The front of a floor-cleaning robot rests on one swivelling castor. Please design its wheel.

The axle is a fixed steel pin, 3 mm in diameter and 13 mm above the floor; the robot stands level only if the wheel keeps that height. The fork's cheeks are at least 14.8 mm apart, and its roof is 15 mm above the axle.

The robot drives at 0.3 m/s, so the wheel turns at about 220 rpm for 2.5 hours a day. It changes direction all the time, and the castor must swing round easily when it does. In use the wheel carries part of the robot's weight. The worst case is the robot set down on its nose: 40 N.

Hair, grit and water reach it, it gets no grease, and it must not mark wooden floors. One per robot, 30,000 a year.

The wheel runs on a steel pin without grease, so it should be its own bearing. PA6 slides well on steel, doesn't mark floors, and moulds in one piece.

The diameter is 26 mm, from the axle's height. The wheel is 14 mm wide and leaves at least 0.8 mm between the cheeks. The bore is 3.2 mm. Even at 40 N the bearing pressure is only 40 / (3 x 14) = 1 MPa.

The tread is crowned: 13 mm radius in the middle, 11.8 mm at the edges. It touches the floor on a narrow band, so it scrubs little when the castor swings round.

A solid wheel this thick would shrink unevenly and might lose its roundness. So it has a hub, a 2 mm web and a rim that grows from 1.7 mm at the edges to 3.1 mm at the web, hollowed equally from both sides. The halves of the mould meet at the crown, where the shape is widest.

The model, in build123d:

```python
"""Castor wheel."""

import math
from build123d import *

CASTOR_R = 13


def sketch(edges):
    face = Face(Wire(edges))
    return face if face.normal_at().Z > 0 else -face


def poly(*corners):
    """An outline through (u, v) or (u, v, corner radius); ("arc", u, v) is a point on an arc between its neighbours."""
    ends, edges, first = [], [], int(corners[0][0] == "arc")
    corners = corners[first:] + corners[:first]
    for before, here, after in zip(corners[-1:] + corners, corners, corners[1:] + corners[:1]):
        if here[0] == "arc":
            ends[-1] += [Vector(here[1:])]
            continue
        at = Vector(here[:2])
        ends.append([at, at])
        if len(here) > 2 and here[2]:
            a, b = (Vector(before[:2]) - at).normalized(), (Vector(after[:2]) - at).normalized()
            half = math.acos(a.dot(b)) / 2
            ends[-1] = [at + a * (here[2] / math.tan(half)), at + b * (here[2] / math.tan(half))]
            edges.append(Edge.make_three_point_arc(ends[-1][0], at + (a + b).normalized() * (here[2] / math.sin(half) - here[2]), ends[-1][1]))
    for here, after in zip(ends, ends[1:] + ends[:1]):
        edges.append(Edge.make_three_point_arc(*here[1:], after[0]) if len(here) > 2 else Edge.make_line(here[1], after[0]))
    return sketch(edges)


def turned(*profile):
    """A profile of (radius, z) revolved about the z axis."""
    return Solid.revolve(poly(*profile).moved(Rot(90, 0, 0)), 360, Axis.Z)


def spin(*profile, at=((0, 0),), mode=Mode.ADD):
    add([turned(*profile).moved(Pos(*place)) for place in at], mode=mode)


edge, rim = CASTOR_R - 1.2, CASTOR_R - 3
with BuildPart() as p:
    spin((1.6, -7), (3.4, -7), (3.6, -1), (rim - 0.1, -1), (rim + 0.1, -7), (edge, -7), ("arc", CASTOR_R, 0), (edge, 7), (rim + 0.1, 7), (rim - 0.1, 1), (3.6, 1), (3.4, 7), (1.6, 7))

result = p.part
```
